This part links a patient's corset to the cross beam of a walking exoskeleton, and also carries an electronics pack. The beam's front face is 45 mm high; from its centre, M8 screws pass through 43 to each side, 9.5 below and 11.5 above. The corset is clamped 26 to each side, at 56.5, 152.5 and 248.5 above, and a seat strap is bolted 100 to each side, 9.5 above. Behind lie a pack 250 wide, screwed on 112 to each side at 37.5 and 272.5 above and ending 288.5 above, and a circuit board on six M3 posts, 0 and 79 to each side at 128.5 and 216.5. Leg slides run on rails on the beam's front, which start 113 to each side and reach 21 above its centre; the slides must be stopped 128 from the middle, just above the beam's top edge. A 100 kg patient hangs about 160 ahead; 100 a year.

Everything here meets one flat plane, so a single laser-cut plate does it. The patient's 981 N, 156 mm ahead of the plate's middle, bends it forward about its upper M8 screws with 153 N m. Less the screw holes, some 176 mm of its width is left there. In 6 mm plate that would mean about 145 MPa on average, against a yield of about 275 for 6061-T6. That is too weak to hang a patient from: the tensile strength of about 310 is only 2.1 times the average, where IEC 60601-1 asks for at least 2.5, and the stress peaks at the two screws. So the plate is 8 mm thick, which brings the average down to about 82 MPa, with 3.8 times in hand; the same screws still reach. Even 6 mm gives the corset's M5 and the straps' M6 screws enough thread.

The outline follows its neighbours. The lower part is 224 wide, to leave the slide rails free. Just above the beam it widens to 256, and the edges of these wings are the slides' inner stops. Above them it is 250 wide, like the pack, with 18 mm corners.

The M8 and M4 screws are countersunk from the front, because padding lies there against the patient's back. Edges are broken before anodising, and the threads are masked.

The part in CadQuery (millimetres):

```python
"""Back plate. x is forward, y left and z up; the centre of the beam's front face is at (515, 0, 977.5)."""

import cadquery as cq

CLEAR = {3: 3.4, 4: 4.5, 5: 5.5, 6: 6.6, 8: 9, 10: 11}  # clearance holes
BAR_X = (490, 515)
BAR_Z = (955, 1000)
WIDTH_RANGE = (-37.5, 12.5)
SLIDE_Y = (113, 253)
HOOD = (60, 70, 77)
BACK_T, BACK_BOLTS = 8, [(y, z) for y in (-43, 43) for z in (968, 989)]
PACK_Y = 125
PACK_Z = (962, 1266)
PACK_SCREWS = [(y, z) for y in (-112, 112) for z in (1015, 1250)]
MAIN_Z = 1150
MAIN_HOLES = [(x, y) for x in (-79, 0, 79) for y in (-44, 44)]
BATTEN_Y = (-26, 26)
BATTEN_SCREW_Z = (1034, 1130, 1226)
CORSET_SCREWS = [(y, z) for y in BATTEN_Y for z in BATTEN_SCREW_Z]
SEAT_STRAP_Y = 100
SEAT_BOLT_Z = 987
DRIVE_Y = 212

HIP_ARM_Z = (-16, 0)
INDEX_Y = DRIVE_Y + sum(HIP_ARM_Z) / 2

stop, waist, low, top, x = INDEX_Y - HOOD[2] / 2 + WIDTH_RANGE[0], SLIDE_Y[0] - 1, BAR_Z[0] + 0.5, PACK_Z[1], BAR_X[1]
half = [(waist, low, 3), (waist, BAR_Z[1], 1), (stop, BAR_Z[1], 3), (stop, 1022, 3), (PACK_Y, 1028, 3), (PACK_Y, top, 18)]  # its wings stop the slides

plate = (
    cq.Workplane("YZ", origin=(x, 0, 0))
    .polyline([(y, z) for y, z, r in half] + [(-y, z) for y, z, r in half[::-1]])
    .close()
    .extrude(BACK_T)
)
for y, z, r in half:
    plate = (
        plate.edges("|X")
        .filter(lambda e: abs(abs(e.Center().y) - y) < 0.01 and abs(e.Center().z - z) < 0.01)
        .fillet(r)
    )

plate = (
    plate.copyWorkplane(cq.Workplane("YZ", origin=(x + BACK_T, 0, 0)))
    .pushPoints(BACK_BOLTS)
    .cskHole(CLEAR[8], 18, 90)
    .pushPoints([(y, MAIN_Z + z) for y, z in MAIN_HOLES])
    .hole(3)
    .pushPoints(CORSET_SCREWS)
    .hole(5)
    .pushPoints([(k * SEAT_STRAP_Y, SEAT_BOLT_Z) for k in (-1, 1)])
    .hole(6)
    .pushPoints(PACK_SCREWS)
    .cskHole(CLEAR[4], 9, 90)
)

result = plate
```
